Two flat legs of a marking-out divider, each 3 mm thick, rock on this pivot piece through about 31° each. Measured from the pivot axis, each leg has a part-round seat of 2.0 mm radius, and a spring presses the two seats towards each other with up to 187 N. Forcing the adjustment with the points closed raises this to about 450 N. The piece must also keep both legs in one plane, with 0.02 to 0.10 mm of side play, as their points lie 150 mm below the axis and any lean shows there. The spring's ends come to within 7.4 mm of the axis and must not be touched. It works oiled, in a machine shop; 10,000 are needed a year.

The seats need a round neck, and the side play needs two faces, so this is a spool. I turn it from free-cutting steel 11SMnPb30, with neck and inner faces cut in one chucking so that they are square to each other, and blacken it.

The neck is 3.94 mm in diameter, 0.06 mm under the seats. The groove is 3.06 mm wide, which gives the 3 mm legs 0.06 mm of play.

The flanges should be as large as the spring allows, because a leg's lean is the play divided by their diameter. At 14.5 mm they stay 0.15 mm inside the limit, and a point can lean at least 0.06 x 150 / 14.5 = 0.6 mm. They are 2.5 mm thick, with outer edges rounded to 0.8 mm.

The model, in CadQuery:

```python
"""Roller. A spool: the legs rock on its neck, between its flanges."""

import cadquery as cq

PLAY = 0.06  # of the running fits
LEG_T = 3
FLANGE_D, FLANGE_R = 14.5, 0.8
FLANGE_T = 2.5
SEAT_D = 4  # of the legs' seats; slim, so that friction hinders their rocking little
ROLLER_GAP = LEG_T + PLAY

groove = (
    cq.Workplane("XY")
    .circle(FLANGE_D / 2)
    .circle((SEAT_D - PLAY) / 2)
    .extrude(ROLLER_GAP / 2, both=True)
)

roller = (
    cq.Workplane("XY")
    .circle(FLANGE_D / 2)
    .extrude(ROLLER_GAP / 2 + FLANGE_T, both=True)
    .faces("<Z or >Z")
    .edges()
    .fillet(FLANGE_R)
    .cut(groove)
)

result = roller
```
